The back of a palletizer's joint housing is open, with a driver board and its wires inside, and needs a removable cover against dust and fingers in a dry packing hall. The housing's rim is 190 mm outside and 178 mm inside, and has three clearance holes for 4.2 x 16 tapping screws, set radially 7 mm below the rim at 60, 180 and 300 degrees from the side branch. Wires arch 2 mm above the rim and out to radius 81 mm; keep 15 mm above the rim free for them, though at the three screws the room is free from radius 75 mm outward, both below and above the rim. We need 120 a year and have no budget for a mould.

The cover carries no load, so its shape follows the wires and the screws. At 120 a year without a mould, I print it in PA12 powder, which also allows the inward pads without cores.

A spigot 14 mm long enters the housing with 0.25 mm of play all round. It is 5 mm thick, so its inside radius of 83.75 mm clears the wires. That is too little for a tapping screw, so three pads bring it to 11 mm at the screws. A 16 mm screw passes the 6 mm housing wall and bites nearly 10 mm into a 3.3 mm pilot hole.

The dome rises 24 mm with a 3 mm top, which leaves 21 mm clear above the rim. Its side leans in by 4 mm and ends in a large radius, so nothing catches on the edge when the arm swings.

The part in OpenSCAD (millimetres):

```openscad
// Large cap. z runs outward along the joint's axis, with the housing's rim at z = 92; x points toward the side branch.

$fn = 96;

SHEET_PILOT = 3.3;  // for 4.2 tapping screws
d = 190;
back = 92;
cap = 24;
HOUSING_WALL = 6;

outer = d / 2;
lip_r = d / 2 - HOUSING_WALL - 0.25;
end = back + cap;
edge = min(0.45 * cap, 20);

function unit(v) = v / norm(v);

// Points of the arc that rounds corner b on the way from a to c.
function rounded(a, b, c, radius, steps = 24) =
    let (
        u = unit(a - b),
        w = unit(c - b),
        half = acos(u * w) / 2,
        centre = b + unit(u + w) * radius / sin(half),
        first = b + u * radius / tan(half) - centre,
        start = atan2(first.y, first.x),
        sweep = -sign(cross(u, w)) * (180 - 2 * half)
    )
    [for (k = [0 : steps])
        centre + radius * [cos(start + sweep * k / steps), sin(start + sweep * k / steps)]];

module shell() {
    rotate_extrude($fn = 360)
        polygon(concat(
            [[0, end]],
            rounded([0, end], [outer - 4, end], [outer, back], edge),
            [
                [outer, back],
                [lip_r, back],
                [lip_r, back - 14],
                [lip_r - 5, back - 14],
                [lip_r - 5, back + 3],
                [outer - 3.3, back + 6]
            ],
            rounded([outer - 3.3, back + 6], [outer - 7, end - 3], [0, end - 3], edge - 3),
            [[0, end - 3]]
        ));
}

module screw_block() {
    translate([lip_r - 6.5 - 9 / 2, -11 / 2, back - 14])
        cube([9, 11, 17]);
}

module screw_hole() {
    translate([outer, 0, back - 7])
        rotate([0, -90, 0])
            cylinder(d = SHEET_PILOT, h = HOUSING_WALL + 12);
}

difference() {
    union() {
        shell();
        for (angle = [60, 180, 300])
            rotate([0, 0, angle]) screw_block();
    }
    for (angle = [60, 180, 300])
        rotate([0, 0, angle]) screw_hole();
}
```
